Two backup cells keep a robot's encoders counting while the power is off. They sit in the base behind a hatch, and the customer's fitter changes them every few years. Design the hatch so that cells and board come out with it.

From the centre of the opening: the window is 74 wide and 100 high. Round it are eight M4 threads, at ±44 and 0 across and ±57 and 0 up. A 2 mm rubber gasket lies between. The inside must carry a circuit board, 60 × 38 with M3 holes on 52 × 30, and two cells, Ø14.5 × 50, side by side under a clamp with M3 holes 44 apart. Both stand on bought blind M3 self-clinching standoffs, 10 long, which want Ø4.2 holes.

The outside sees dust and spray (IP54), so leave no open holes. Make 400 a year.

The hatch is a flat plate of DC01, cut by laser. At 3 mm it is stiff enough to press the gasket evenly between screws 44 and 57 mm apart, and thick enough to hold the standoffs. It measures 100 × 126, which leaves 6 mm outside the screw centres, and its corners are rounded to R 6.

Six standoffs carry everything, so board and clamp need no screws from outside. Pressed flush, they close their own holes. These Ø4.2 holes are drilled in a jig, because the clinch needs a truer hole than the screws' Ø4.5 clearance.

The board sits in one half, centred 28 from the middle, and the cells lie across the other half, centred 22 from it. Board and clamp both stay inside the 74 × 100 window, so the whole set passes through as the hatch comes off. About 16 mm between board and cells leave room for the clamp's foot. Deburring and paint finish it.

The model, in CadQuery:

```python
"""Battery hatch."""

import cadquery as cq

CLEAR = {2: 2.4, 3: 3.4, 4: 4.5, 5: 5.5, 6: 6.6, 8: 9, 10: 11, 12: 13.5}
HATCH = (100, 126)


def grid(w, h, u=0, v=0):
    return [(u + a * w / 2, v + b * h / 2) for a, b in ((1, 1), (-1, 1), (-1, -1), (1, -1))]


HATCH_BOLTS = [(u, v) for u in (-44, 0, 44) for v in (-57, 0, 57) if u or v]

HATCH_T = 3
STANDOFF_D = 4.2
BOARD_V = -28
BOARD_HOLES = grid(52, 30)
CELLS_V = 22
CLAMP_PITCH = 44
CLAMP_BOLTS = [(0, CELLS_V + s * CLAMP_PITCH / 2) for s in (-1, 1)]
STANDOFFS = [(u, BOARD_V + v) for u, v in BOARD_HOLES] + CLAMP_BOLTS


def make_battery_hatch():
    return (
        cq.Workplane("XY")
        .rect(*HATCH)
        .extrude(HATCH_T)
        .edges("|Z")
        .fillet(6)
        .faces(">Z")
        .workplane(origin=(0, 0, HATCH_T))
        .pushPoints(HATCH_BOLTS)
        .hole(CLEAR[4])
        .faces(">Z")
        .workplane(origin=(0, 0, HATCH_T))
        .pushPoints(STANDOFFS)
        .hole(STANDOFF_D)
    )


result = make_battery_hatch()
```
